This fixed rail guides the table of a small slide on two rows of crossed rollers, one along each side. 1,500 are needed a year. Datum: x from the middle, y from the rail's rear end, z from its seat, in mm.
- Rollers: 5 mm diameter, 4.8 long, axes leaning 45 degrees either way, row centres x ±10.25, z 6.25. Their cages, 55 mm long and 1.2 thick, stand upright on the row centres and run between y 8 and y 78. Along each runs a thicker spine that lies in the raceways: a 4.5 mm square on its corner, cut to 5.6 across.
- Worst load: 1,400 N on an end roller, over a 2.8 mm line; 70 N m of yaw in all.
- Aluminium body below, with a tongue 10 wide and 0.5 high: M5 screws from beneath at y 24, 39, 68; 4 mm dowels at y 31.5 and 74.
- Access, 11 mm, straight through at y 11.5 and 51.5, for the slide's M6 mounting screws: their 10 mm heads pass down through the rail.
- A plate on each end, two M2.5 screws 8 apart at z 6.25.
- Room: x ±11, up to z 11.5.
- The shop can't grind curved raceways.

A roller line at 1,400 N presses with 2,700 MPa, so the raceways have to be hardened bearing steel. I mill the rail from 100Cr6, induction harden its flanks and then grind seat, dowel holes and raceways.

Each raceway is a 90 degree vee, so a roller leaning either way lies flat on one of its flanks, and the grinder can make it. The root is rounded to 0.8 mm radius, which gives the wheel room and holds grease. The ends are flared.

The rail is 80 mm long, 19 wide and 11 high, which leaves 0.5 mm under the table. If the screws ever slipped, the dowels, 42.5 mm apart, would take the yaw at 70,000 / 42.5 = 1,650 N each, or 131 MPa in shear. A shallow groove clears the tongue, so the rail sits on two flat lands. The access holes leave only 1.3 mm behind the vee roots.

The part in OpenSCAD (millimetres):

```openscad
// Centre rail. DECK_Z, CHANNEL_Z and ROLLER_Z count from the body's base, and the ..._Y places from its rear face; the rail's rear end is at CENTRE_Y.

$fn = 96;
eps = 0.01;

LEAD_IN = 0.3;  // mouths of holes
DRILL_POINT = 140;
TAP_LEAD = 2.5;  // pitches that the tap runs past the full thread
TAP_ROOM = 1.5;  // and the drill past the tap
M2_5 = [2.5, 0.45, 2.05];
M5 = [5, 0.8, 4.2];
DECK_Z = 31;
GRID = 40;
ACCESS_D = 11;
ACCESS_Y = 24.5;
DOWEL_SLIP = 4.03;
CHANNEL_Z = 42.5;
RAIL_H = 10.5;
ROLLER_D = 5;
ROLLER_X = 10.25;
ROLLER_Z = CHANNEL_Z - RAIL_H / 2;
ROLLER_TILT = 45;
VEE_DEPTH = ROLLER_D / 2 / sin(ROLLER_TILT);  // from the rollers' centre line to where the flanks would meet
ROOT_R = 0.8;  // a round root takes the grease and the wheel's run-out
ROOT_AT = 2.65;
VEE_LEAD = 0.4;  // each raceway's ends are flared
CENTRE_W = 19;
CENTRE_H = 11;
CENTRE_Y = 13;
CENTRE_L = 80;
CENTRE_GROOVE_W = 10.4;  // clears the tongue
CENTRE_GROOVE_H = 0.8;
CENTRE_SCREW_Y = [37, 52, 81];
CENTRE_DOWEL_Y = [44.5, 87];
CENTRE_PLATE_PITCH = 8;
END_TAP_L = 3.5;
ACCESS_ROWS = [ACCESS_Y, ACCESS_Y + GRID];

function point_length(d) = d / 2 / tan(DRILL_POINT / 2);

function tap_depth(thread, full) = round(10 * (full + TAP_LEAD * thread[1])) / 10;

function drill_depth(thread, full) = ceil(10 * (tap_depth(thread, full) + TAP_ROOM * thread[1])) / 10;

// A hole of [diameter, depth] steps, down from z = 0, with a chamfered mouth; pointed if a drill ends it.
module stepped_hole(steps, mouth = LEAD_IN, pointed = false) {
    last = steps[len(steps) - 1];
    mouth_r = steps[0][0] / 2 + mouth;
    rotate_extrude()
        polygon(concat(
            [[0, eps], [mouth_r, eps], [mouth_r, 0]],
            [for (i = [0 : len(steps) - 1], end = [0, 1])
                if (end == 1 || i > 0 || mouth > 0)
                    [steps[i][0] / 2, -(end == 1 ? steps[i][1] : i == 0 ? mouth : steps[i - 1][1])]],
            [[0, -last[1] - (pointed ? point_length(last[0]) : 0)]]
        ));
}

module tapped_hole(thread, full, mouth = LEAD_IN) {
    stepped_hole([[thread[0], tap_depth(thread, full)], [thread[2], drill_depth(thread, full)]],
                 mouth = mouth, pointed = true);
}

// A square vee with a round root, along y; it points along way from the rollers' centre line at x, z, and a cone flares each end.
module raceway(x, z, way, length) {
    foot = ROOT_AT + ROOT_R / 2;
    flare = VEE_DEPTH + VEE_LEAD;
    translate([x, 0, z])
        rotate([0, 90 - 90 * way, 0]) {
            translate([0, length + eps, 0])
                rotate([90, 0, 0])
                    linear_extrude(length + 2 * eps) {
                        polygon([[0, -VEE_DEPTH], [foot, foot - VEE_DEPTH], [foot, VEE_DEPTH - foot], [0, VEE_DEPTH]]);
                        translate([ROOT_AT, 0])
                            circle(ROOT_R);
                    }
            for (y = [0, length])
                translate([0, y, 0])
                    rotate([0, 90, 0])
                        cylinder(h = flare, r1 = flare, r2 = 0);
        }
}

// Its rear end lies at y = 0 and its seat at z = 0
height = ROLLER_Z - DECK_Z;

difference() {
    translate([-CENTRE_W / 2, 0, 0])
        cube([CENTRE_W, CENTRE_L, CENTRE_H]);
    translate([-CENTRE_GROOVE_W / 2, -eps, -CENTRE_GROOVE_H])
        cube([CENTRE_GROOVE_W, CENTRE_L + 2 * eps, 2 * CENTRE_GROOVE_H]);

    for (side = [-1, 1])
        raceway(side * ROLLER_X, height, -side, CENTRE_L);

    for (y = ACCESS_ROWS)
        translate([0, y - CENTRE_Y, CENTRE_H])
            stepped_hole([[ACCESS_D, CENTRE_H + eps]]);

    for (y = CENTRE_SCREW_Y)
        translate([0, y - CENTRE_Y, CENTRE_GROOVE_H])
            rotate([180, 0, 0])
                stepped_hole([[M5[0], CENTRE_H]]);

    for (y = CENTRE_DOWEL_Y)
        translate([0, y - CENTRE_Y, CENTRE_GROOVE_H])
            rotate([180, 0, 0])
                stepped_hole([[DOWEL_SLIP, CENTRE_H]]);

    for (x = [-CENTRE_PLATE_PITCH / 2, CENTRE_PLATE_PITCH / 2]) {
        translate([x, 0, height])
            rotate([90, 0, 0])
                tapped_hole(M2_5, END_TAP_L, mouth = 0);
        translate([x, CENTRE_L, height])
            rotate([-90, 0, 0])
                tapped_hole(M2_5, END_TAP_L, mouth = 0);
    }
}
```
